- Two of these hang the rear of a mower deck and follow the front linkage through a tie rod, keeping the deck level.
- Measured rearward and upward from the pivot axis at the 50 mm cut:
  - pivot pin, 16 mm, at (0, 0);
  - tie rod's fork, with a 10 mm pin and a 10 mm slot, at (40, 70);
  - deck hanger bolt, with a 14 mm plain shoulder 7.1 mm long, at (143, -147).
- The bolt's head and the deck's lug stand on either side of this part, which must turn freely between them.
- Swing: -14 to +32.6 degrees.
- Load: about 100 N of deck weight each, up to 200 mm behind the pivot, several times that on bumps. The tie rod answers with 245 N.
- Wet clippings and grit; greased by hand.
- 1,000 a year.

All three joints turn in parallel planes, so a flat two-armed plate does the job, laser cut from S235 without a bend.

Thickness comes from the hanger. The bolt's shoulder leaves 7.1 mm between its head and the lug. A 6.35 mm plate fills that with 0.75 mm of play, so it turns freely without much wobble. It also enters the fork's 10 mm slot.

Strength is ample. With the deck fully raised the weight makes 20 N m at the pivot. The 42 mm eye, less its hole, has a section modulus of about 1,760 mm³, so the stress is 11 MPa and bumps of several times the weight do no harm.

The eyes are 26 mm across at the tie rod and 30 mm at the hanger, with straight tangents between them and the pivot. Holes are 0.3 mm over their pins and the bolt's shoulder, for grease and easy fitting in the field.

CAD program (CadQuery, mm):

```python
"""Rear crank."""

from math import acos, atan2, cos, degrees, hypot, radians, sin
import cadquery as cq

LEVER_T = 6.35
PIVOT_D = 16
PIN_D = 10
PIN_AT = (40, 70)
HANGER_AT = (143, -147)
HANGER_SHOULDER_D = 14


def polar(r, angle, centre=(0, 0)):
    return (centre[0] + r * cos(radians(angle)), centre[1] + r * sin(radians(angle)))


def lever_arm(end, end_r, pivot_r=21):
    """An arm reaches from the pivot to the circle at its end, with straight tangent sides."""
    way = degrees(atan2(end[1], end[0]))
    spread = degrees(acos((pivot_r - end_r) / hypot(*end)))
    return (
        cq.Workplane("XY")
        .moveTo(*polar(pivot_r, way + spread))
        .threePointArc(polar(pivot_r, way + 180), polar(pivot_r, way - spread))
        .lineTo(*polar(end_r, way - spread, end))
        .threePointArc(polar(end_r, way, end), polar(end_r, way + spread, end))
        .close()
        .extrude(LEVER_T)
    )


holes = (
    cq.Workplane("XY")
    .circle(PIVOT_D / 2 + 0.15)
    .moveTo(*PIN_AT)
    .circle(PIN_D / 2 + 0.15)
    .moveTo(*HANGER_AT)
    .circle(HANGER_SHOULDER_D / 2 + 0.15)
    .extrude(LEVER_T)
)

# the lower arm carries the deck
result = lever_arm(PIN_AT, 13).union(lever_arm(HANGER_AT, 15)).cut(holes)
```
